This crosspiece closes the frame above a service door of a clean cabinet. It is welded between a port upright and a corner post. Measure from its front end, which is flush with the upright's front edge; the post's face is 568 mm behind. The upright covers the first 30 mm of the outer face.

The underside is 1440 mm above the floor. M5 screws enter the outer face at these heights above the underside:
- 44 mm back: 36 and 65 mm
- 111 and 473 mm back: 48 mm
- 540 mm back: 36, 50 and 65 mm

A door switch hangs below on two M4 screws, 112 and 190 mm back and 13 mm behind the outer face. All screws reach about 7 mm in. No hole may open into the clean room. An open door may pull outward with 300 N; allow 0.3 mm. Sixty a year.

I use solid flat bar, 80 x 20 mm, in mild steel S235, sawn to 568 mm, drilled and tapped.

The door switch sets the thickness. Its M4 screws stand 13 mm behind the outer face, so a 20 mm bar leaves 5 mm of metal behind the thread. A 15 mm bar would leave none.

Solid bar also allows blind threads. All nine are 12 mm deep, which takes the 7 mm of screw and keeps the inner face closed. The 80 mm height leaves 15 mm above the highest M5 holes.

As a simple beam under 300 N at mid-length, it bends 300 x 568³ / (48 x 210 000 x 53 300) = 0.10 mm. The welded ends will reduce that.

The model, in build123d:

```python
"""Right sill. The origin is the bar's middle: its front end is x = -284, its outer face y = -10 and its underside z = -40."""

from build123d import *

TUBE = 80
RAIL_WALL = 5
FRAME_REAR = 855
FRAME_Z = 100
SILL_Z = 1440
INNER_REAR = FRAME_REAR - TUBE
UPRIGHT_X = 222
UPRIGHT_W = 30
UPRIGHT_IN = UPRIGHT_X - UPRIGHT_W / 2
SLIM_RAIL = 20
SLIM_LENGTH, SLIM_THREAD = INNER_REAR - UPRIGHT_IN, 12
LIP = 26
PORT_BAY, REAR_LEG = 238, 95  # half the gap for a port; how far a rear corner wraps round its post
RIGHT_BAY = (FRAME_REAR - REAR_LEG - PORT_BAY) / 2
RIGHT_MID = RIGHT_BAY + PORT_BAY
DOOR_Z = 146
DOOR_TOP = 1460
PIVOT_X = 13
LEAF_SCREWS = (16, 30)
HINGE_Z = [DOOR_Z - s for s in LEAF_SCREWS] + [DOOR_TOP + s for s in LEAF_SCREWS]
LATCH_LIP_Z = HINGE_Z[::2]
LIP_Z = [1505, 1960]
INTERLOCK_X = 120
INTERLOCK_Y = 13
INTERLOCK_PITCH = 78
PANEL_SCREW_X = 80
PANEL_SCREW_Z = 1488
FILTER_Z = 1720
FILTER_SCREW_Z = 220
CUT = Mode.SUBTRACT
CENTRE = [(0, 0)]
HANGING = (Align.CENTER, Align.CENTER, Align.MAX)


def about(width, middle=0):
    return middle - width / 2, middle + width / 2


def shifted(points, *origins):
    return [(u + du, v + dv) for du, dv in origins for u, v in points]


def bottom(z, points=CENTRE):
    return [Pos(x, y, z) * Rot(180, 0, 0) for x, y in points]


def front(y, points=CENTRE):
    return [Pos(x, y, z) * Rot(90, 0, 0) for x, z in points]


def back(y, points=CENTRE):
    return [Pos(x, y, z) * Rot(90, 180, 0) for x, z in points]


def pad(x, y, z, r=0, at=CENTRE, mode=Mode.ADD):
    """Extrudes a rectangle between the given limits, once at each point."""
    with BuildSketch(Plane.XY.offset(z[0])) as section:
        with Locations(*shifted(at, (sum(x) / 2, sum(y) / 2))):
            RectangleRounded(x[1] - x[0], y[1] - y[0], r) if r else Rectangle(x[1] - x[0], y[1] - y[0])
    extrude(section.sketch, z[1] - z[0], mode=mode)


def drill(seats, d, depth):
    with Locations(*seats):
        Cylinder(d / 2, depth, align=HANGING, mode=CUT)


def tap(seats, size, depth):
    drill(seats, size, depth)


def fan_box_half(bay):
    return bay - LIP - 1


def filter_screws(bay):
    return [(k * (fan_box_half(bay) - 40), z) for k in (-1, 0, 1) for z in about(2 * FILTER_SCREW_Z)]


def lip_screws(bay):
    return [(PIVOT_X - bay, z) for z in LATCH_LIP_Z + LIP_Z] + [(bay - PIVOT_X, z) for z in LIP_Z]


def panel_screws(bay):
    return [(x, PANEL_SCREW_Z) for x in about(2 * (bay - PANEL_SCREW_X))]


def interlock_screws(bay, y):
    return [(x, y) for x in about(INTERLOCK_PITCH, INTERLOCK_X - bay)]


def wall_holes(bay, middle, z, width=TUBE, depth=RAIL_WALL):
    """Taps the rail whose underside is at z for what a door bay screws to it. Its outer face is -y."""

    def on_rail(points):
        return [(x + middle, h - z - TUBE / 2) for x, h in points if z < h < z + TUBE]

    lips = lip_screws(bay) + [(bay - PIVOT_X, h) for h in HINGE_Z]
    tap(front(-width / 2, on_rail(lips + panel_screws(bay))), 5, depth)
    if z > FRAME_Z and width == TUBE:
        tap(back(width / 2, on_rail(shifted(filter_screws(bay), (0, FILTER_Z)))), 5, depth)
    if z == SILL_Z:
        tap(bottom(-TUBE / 2, shifted(interlock_screws(bay, INTERLOCK_Y), (middle, -width / 2))), 4, depth)


z = SILL_Z

with BuildPart() as rail:
    pad(about(SLIM_LENGTH), about(SLIM_RAIL), about(TUBE))
    wall_holes(RIGHT_BAY, RIGHT_MID - UPRIGHT_IN - SLIM_LENGTH / 2, z, SLIM_RAIL, SLIM_THREAD)

result = rail.part
```
